Guides a cable connector onto a watertight 100 A inlet and takes 650 N sideways at its mouth. Measured forward from its back face, the connector needs a floor at 7 mm and a mouth at 78 mm, 81.5 mm outside and 72.5 mm inside at the floor, with a key 8 x 6.5 mm at 6 o'clock; a rubber gasket 4 mm thick, notched for the key, sits round the foot from 4 mm. From behind comes a pin carrier with a twelve-sided rim, 69.7 mm across flats and 2.5 mm thick, a tab 6 mm wide to radius 39 at 6 o'clock, and a 63.6 mm round front. The back seals on an O-ring between radii 45 and 47.6; four nuts with 7 mm square heads, 1.2 mm thick, and 5.6 mm shanks pull at radius 52.5 (30 degrees above horizontal on the right, seen from the front, then every 90), and a 7.6 mm peg locates beyond radius 55 at the top. A ring of 122 mm bore with a 117.6 mm lip turns behind the edge, and its two 29 degree lugs, reaching in to radius 49.5, must pass from behind. 4,000 a year; no lifters in the mould.

The shape is a barrel on a collar, moulded in PA6-GF30 V0 with two side slides that part on the key. The slides free the gasket's groove and keep the barrel's outside cylindrical; its bore is drafted.

The groove is 1.25 mm deep and leaves 3.25 mm of wall at the floor. There 650 N at 71 mm gives 3.3 MPa.

The key runs 20 mm back from the mouth, with two pockets in each flank so that it moulds without voids. A stub of it stands in the gasket's notch.

The collar is 121.4 mm across and overlaps the ring's lip by 1.8 mm. Two 34 degree cut-outs from radius 49.2 let the lugs through. Its face falls 0.7 mm outward to free the slides, and channels 7.2 mm wide, open to the sides, stop the nuts turning.

Inside, a ledge 2.5 mm from the back holds the carrier's rim against pull, and a 6.3 mm notch takes its tab.

The model, in build123d:

```python
"""Shroud. The back face lies at z = 12; z runs forward and y up."""

from math import radians, tan
from build123d import *

DRAFT = 0.6
WALL = 3
ROOT = 0.8
PLAY = 0.3
SLOPE = tan(radians(DRAFT))
JOINT_Z = 12
COLLAR_Z = 16
FACE_Z = 19
LEDGE_Z = 14.5
SHROUD_R, BORE_R, SHROUD_L = 81.5 / 2, 72.5 / 2, 71
KEY_W, KEY_H = 8, 6.5
KEY_L = 20
MOUTH_Z = FACE_Z + SHROUD_L
COLLAR_R, GAP_R, GAP_ANGLE, GAP_SPAN = 60.7, 49.2, -28, 34
NOTCH_R, NOTCH_W = 55, 8.2
COLLAR_FALL = 0.7  # the face is a shallow cone, which frees the mould's slides
NUT_R = 52.5
NUT_ANGLE = 30
NUT_W = 7
NUT_HEAD = 1.2
NUT_D = 5.6
GASKET_T = 4
NECK_R = SHROUD_R - 1.25
RING_R = 66
FACETS, SEAT_R, FINGER_W, FINGER_T, SLIT_W = 12, 32, 10.6, 3, 1.8
RIM_R = 35
INDEX_R, INDEX_W = 39, 6  # the carrier's tab, in line with the key
NUT_PLACES = PolarLocations(NUT_R, 4, NUT_ANGLE, rotate=False).locations
OUTWARD = (Align.MIN, Align.CENTER)
DOWN = (Align.CENTER, Align.CENTER, Align.MAX)


def level(z):
    return Plane.XY.offset(z)


def taper(sketch, z0, z1, mode=Mode.ADD):
    """Extrudes a sketch from z0 to z1, narrowing by the draft."""
    for face in sketch.faces():
        with BuildPart(mode=Mode.PRIVATE) as prism:
            extrude(Pos(Z=z0) * face, z1 - z0, dir=(0, 0, 1))
            draft(prism.faces().sort_by(Axis.Z)[1:-1], Plane((0, 0, z0), z_dir=(0, 0, z1 - z0)), DRAFT)
        add(prism.part, mode=mode)


def boss(r, z0, z1, mode=Mode.ADD):
    """A round boss or cored hole from z0 to z1, narrowing by the draft."""
    add(Solid.make_cone(r, r - abs(z1 - z0) * SLOPE, abs(z1 - z0), Plane((0, 0, z0), z_dir=(0, 0, z1 - z0))), mode=mode)


def sectors(r0, r1, span, angle=0):
    """Two opposed segments of a ring."""
    with BuildSketch() as pair:
        with PolarLocations(0, 2, angle):
            Polygon((0, 0), (r1 + 1, -(r1 + 1) * tan(radians(span / 2))), (r1 + 1, (r1 + 1) * tan(radians(span / 2))), align=None)
        Circle(r1, mode=Mode.INTERSECT)
        Circle(r0, mode=Mode.SUBTRACT)
    return pair


def nut_channels():
    """Four channels in the collar, open to its sides, that key the nuts' square heads."""
    length = 30
    with BuildPart() as channel:
        with BuildSketch(mode=Mode.PRIVATE) as mouth:
            Rectangle(NUT_W + 0.2 + 2 * length * SLOPE, 2 * (NUT_HEAD + (length - NUT_W / 2) * SLOPE))
        taper(mouth, length, 0)
    with BuildPart() as channels:
        for place in NUT_PLACES:
            add(place * Rot(Z=90 if place.position.X > 0 else -90) * Rot(X=90) * Pos(0, COLLAR_Z, -NUT_W / 2 - 0.1) * channel.part)
    return channels.part


def key_section(margin=0):
    with BuildSketch() as key:
        with Locations((0, -SHROUD_R)):
            SlotOverall(2 * (KEY_H + margin), KEY_W + 2 * margin, rotation=90)
    return key.sketch


with BuildPart() as shroud:
    boss(COLLAR_R, COLLAR_Z - COLLAR_FALL, JOINT_Z)
    with Locations((0, 0, COLLAR_Z)):
        Cone(COLLAR_R, NECK_R, COLLAR_FALL, align=DOWN)
    taper(sectors(GAP_R, RING_R, GAP_SPAN, GAP_ANGLE), JOINT_Z, COLLAR_Z, Mode.SUBTRACT)
    with BuildSketch(mode=Mode.PRIVATE) as notch:
        with PolarLocations(NOTCH_R, 1, 90):
            RectangleRounded(10, NOTCH_W, 1, align=OUTWARD)
    taper(notch, JOINT_Z, COLLAR_Z, Mode.SUBTRACT)
    add(nut_channels(), mode=Mode.SUBTRACT)
    with Locations(*NUT_PLACES):
        boss(NUT_D / 2 - 0.015, JOINT_Z, COLLAR_Z, Mode.SUBTRACT)  # press fit on the nut's knurl
    with BuildSketch(Plane.XZ):  # the barrel, with the gasket's groove in its foot
        Polygon((0, COLLAR_Z), (NECK_R, COLLAR_Z), (NECK_R, COLLAR_Z + GASKET_T), (SHROUD_R, COLLAR_Z + GASKET_T + 0.2),
                (SHROUD_R, MOUTH_Z), (0, MOUTH_Z), align=None)
    revolve(axis=Axis.Z)
    with BuildSketch(level(MOUTH_Z)):
        add(key_section())
    extrude(amount=-KEY_L)
    for side in (1, -1):  # two short pockets in each flank keep the key free of voids
        with BuildSketch(Plane.YZ.offset(side * KEY_W / 2)):
            with Locations((-SHROUD_R - 2.2, MOUTH_Z - KEY_L / 2)), GridLocations(0, 7, 1, 2):
                SlotOverall(4, 2)
        extrude(amount=side * (WALL - KEY_W) / 2, taper=2, mode=Mode.SUBTRACT)
    with BuildSketch(level(COLLAR_Z + GASKET_T / 2)):  # a stub of the key stands in the gasket's notch
        add(key_section())
    extrude(amount=-GASKET_T)
    boss(BORE_R + SHROUD_L * SLOPE, MOUTH_Z, FACE_Z, Mode.SUBTRACT)
    chamfer(shroud.edges().group_by(Axis.Z)[-1], 0.3)
    # Twelve-sided seat; six of its flats are fingers set off by slits, which guide the carrier but don't spring
    with BuildSketch(mode=Mode.PRIVATE) as seat:
        RegularPolygon(SEAT_R, FACETS, major_radius=False)
    taper(seat, FACE_Z, LEDGE_Z, Mode.SUBTRACT)
    with BuildSketch(mode=Mode.PRIVATE) as recess:
        RegularPolygon(RIM_R, FACETS, major_radius=False)
        with PolarLocations(0, 1, -90):
            RectangleRounded(INDEX_R + PLAY, INDEX_W + PLAY, ROOT, align=OUTWARD)
    taper(recess, JOINT_Z, LEDGE_Z, Mode.SUBTRACT)
    with BuildSketch(level(FACE_Z)):
        with PolarLocations(SEAT_R - 2, FACETS // 2, 180 / FACETS):
            Rectangle(8, FINGER_W + 2 * SLIT_W, align=OUTWARD)
            RectangleRounded(FINGER_T + 1.9, FINGER_W, 1.2, align=OUTWARD, mode=Mode.SUBTRACT)
        Circle(BORE_R, mode=Mode.INTERSECT)
    extrude(amount=-2.5, mode=Mode.SUBTRACT)

result = shroud.part
```
